Two square tubes, 20 × 20 mm, carry the upper body of a robot and stand on its steel chassis plate at x ±70 mm. They are gripped on their front and rear faces; this piece joins one of those faces of both tubes to the plate. Datum: the plate's top, in the plane of the tube faces, midway between the tubes. Each tube has M5 through-bolts 11.5 and 28.5 mm up. The plate has M4 threads at x ±56, 13 mm out from the faces; front and rear threads are thus 46 mm apart. Cables cross between x ±45, from 20 mm up. A moulded cover lies 41 mm above the plate. The worst load is a push on the chest just before the robot tips: 17 N, 654 mm up, or 11 N m for both tubes. Make 3,000 a year.

A push on the chest tries to rock the tubes off the plate, over the lower edge of their far faces. The screws that hold them down are 33 mm from that edge: 11 N m over 33 mm is 333 N, or 167 N at each of two screws. One angle across both tubes resists that and also sets their spacing.

I fold it once from 2 mm DC01, laser-cut and zinc-plated. It is 160 mm long, to the tubes' outer faces, with a 20 mm foot and a 35.5 mm upright leg that stays under the cover. Pairs of 5.5 mm holes take each tube's bolts; two bolts one above the other keep it from pivoting.

Between x ±52 the leg dips to 11.5 mm, so the cables pass without touching an edge. That leaves 28 mm of full-height leg at each tube. Counting only that width, 167 N with a 12 mm lever to the leg's middle gives 2,000 N mm and 107 MPa at the bend, below the 140 MPa at which the softest DC01 yields.

CAD program (FreeCAD, mm):

```python
"""Upright foot. An angle across both uprights; its origin is on the chassis, in the plane of their faces."""

import math
import FreeCAD as App
import Part
from FreeCAD import Vector

SIDES = (1, -1)  # left, right
LEG_X = 70
UPRIGHT = 20
PLATE_Z = 58
PLATE_T = 2.5
PLATE_TOP = PLATE_Z + PLATE_T
UPRIGHT_OUT = LEG_X + UPRIGHT / 2
UPRIGHT_BOLTS = (72, 89)
ANGLE_T, ANGLE_FOOT, ANGLE_TOP, ANGLE_DIP, ANGLE_SCREWS = 2, 20, 96, (52, 72), (56, 13)  # the uprights stand between two angles; the dip lets leads pass
X, Y, Z = Vector(1, 0, 0), Vector(0, 1, 0), Vector(0, 0, 1)


def arc(start, end, radius, centre):
    """A quarter bend in the profile, from start to end."""
    reach = radius * math.sqrt(0.5)
    return Part.Arc(start, centre - Y * reach - Z * reach, end).toShape()


def line(start, end):
    return Part.LineSegment(start, end).toShape()


t, (dip_half, dip_z) = ANGLE_T, ANGLE_DIP
top = ANGLE_TOP - PLATE_TOP

# The bent sheet, drawn from the side
outer = [Vector(-UPRIGHT_OUT, y, z) for y, z in ((ANGLE_FOOT, 0), (2 * t, 0), (0, 2 * t), (0, top))]
inner = [Vector(-UPRIGHT_OUT, y, z) for y, z in ((t, top), (t, 2 * t), (2 * t, t), (ANGLE_FOOT, t))]
hinge = Vector(-UPRIGHT_OUT, 2 * t, 2 * t)
profile = Part.Wire([
    line(outer[0], outer[1]),
    arc(outer[1], outer[2], 2 * t, hinge),
    line(outer[2], outer[3]),
    line(outer[3], inner[0]),
    line(inner[0], inner[1]),
    arc(inner[1], inner[2], t, hinge),
    line(inner[2], inner[3]),
    line(inner[3], outer[0]),
])
angle = Part.Face(profile).extrude(X * (2 * UPRIGHT_OUT))

# Upper corners of the leg
corners = [
    e for e in angle.Edges
    if abs(abs(e.CenterOfMass.x) - UPRIGHT_OUT) < 1e-4 and abs(e.CenterOfMass.z - top) < 1e-4
]
angle = angle.makeFillet(3, corners)

# Dip, bolt holes and screw holes
dip = Part.makeBox(2 * dip_half, t, ANGLE_TOP, Vector(-dip_half, 0, dip_z - PLATE_TOP))
dip = dip.makeFillet(8, [e for e in dip.Edges if abs(e.Length - t) < 1e-4])
bolts = [
    Part.makeCylinder(2.75, t, Vector(s * LEG_X, 0, z - PLATE_TOP), Y)
    for s in SIDES for z in UPRIGHT_BOLTS
]
screws = [Part.makeCylinder(4.5 / 2, t, Vector(s * ANGLE_SCREWS[0], ANGLE_SCREWS[1], 0), Z) for s in SIDES]
for tool in [dip] + bolts + screws:
    angle = angle.cut(tool)

result = angle.removeSplitter()
Part.show(result)
```
